- Last segment of a robot's finger or thumb. It curls by a tendon from straight to 90°, and a spring reopens it.
- Datum: the joint's pin; the tip points along -z, the gripping side faces -x, y runs along the pin.
- Fork of the segment before: 12 wide inside, its roof 9.2 above the pin, 18 wide outside. Pin 3 mm.
- On the pin, side by side: a sheave, 10 x 3, at y 2.1, and a spring on a sleeve 4 wide at y -1.55. One spring leg, 0.6 thick, runs down to z -14 at x 4, y 0.05.
- Tendon: arrives at x -2.9, y 2.1, knotted in a hollow M4 x 8 screw that must adjust by 4 either way.
- Rubber pad: 11 x 9, centred at z -17.5 on the gripping side.
- Worst pull on the tendon: 163 N.
- 320 a year.

Slots, slanted faces and fine holes in a piece under 40 mm long suit sintering. It is PA12, dyed dark.

A tongue 11.2 wide swings in the 12 mm fork. Its 7.4 mm slot takes sheave and spring together, 7.0 in all, and the eye is 3.3 for the 3 mm pin. On the back a heel rises 9.2, to the fork's roof. The spring opens the joint until the two meet, with the finger straight.

The tendon's hole is 3.4 mm and runs right through, so the M4 screw cuts its own thread and can be turned from the tip. It stands in the middle of its run, with 4 mm free each way. At 163 N its 8 mm of thread, counted at half its area, sees 163 / 50 = 3.3 MPa in shear.

The gripping side is flat for the pad, and the tip is rounded by 5 in front and 9 behind. Two 2 mm holes reach z -16, one of them for the spring's leg.

The model, in CadQuery:

```python
"""Fingertip."""

import cadquery as cq

SIDES = (1, -1)

FINGER_W = 18
FINGER_R = 9.5
TONGUE_W = 11.2
TONGUE_R = 8
TIP = 28
FORK_ROOF = 9.2
TONGUE_SLOT = 7.4
HEEL = (2, 7)  # from the pin toward the digit's back; the spring opens each joint until this heel meets the fork's roof
PIN_EYE = 3.3
LEVER = 2.9
TENDON_Y = 2.1
SPRING_X = 4
COIL_Y = -1.55
LEG_Y = 1.6


def digit_root(body, length):
    """The tongue on the joint's pin: two plates with a heel, and two holes, one of them for the spring's leg."""
    heel = (
        cq.Workplane("XZ")
        .polyline([(0, 0), (0, TONGUE_R - 0.5), (HEEL[0], FORK_ROOF), (HEEL[1], FORK_ROOF), (TONGUE_R - 0.2, 0)])
        .close()
        .extrude(TONGUE_W / 2, both=True)
        .edges("|Y").edges(">Z").edges(">X").fillet(1)
    )
    eye = cq.Workplane("XZ").circle(TONGUE_R).extrude(TONGUE_W / 2, both=True)
    neck = cq.Workplane("XY").box(2 * TONGUE_R, TONGUE_W, 12).translate((0, 0, -6))
    slot = (
        cq.Workplane("XY", origin=(0, 0, -10.4))
        .rect(26, TONGUE_SLOT)
        .extrude(13 + 10.4)
    )
    pin = cq.Workplane("XZ").circle(PIN_EYE / 2).extrude(10, both=True)
    legs = (
        cq.Workplane("XY", origin=(0, 0, -10.4))
        .pushPoints([(SPRING_X, COIL_Y + s * LEG_Y) for s in SIDES])
        .circle(1)
        .extrude(10.4 - length)
    )
    return body.union(eye).union(neck).union(heel).cut(slot).cut(pin).cut(legs)


body = (
    cq.Workplane("XZ")
    .polyline([(-FINGER_R + 1, -10.4), (-FINGER_R + 1, -TIP), (FINGER_R - 2, -TIP), (FINGER_R, -10.4)])
    .close()
    .extrude(FINGER_W / 2, both=True)
    .edges("|Y").edges("<Z").edges("<X").fillet(5)
    .edges("|Y").edges("<Z").edges(">X").fillet(9)
)
body = body.edges("not(|Y or >Z)").fillet(2.5)

tendon = (
    cq.Workplane("XY", origin=(-LEVER, TENDON_Y, -10.4))
    .circle(3.4 / 2)
    .extrude(-TIP)
)  # the adjuster cuts its thread here

result = digit_root(body, 16).cut(tendon)
```
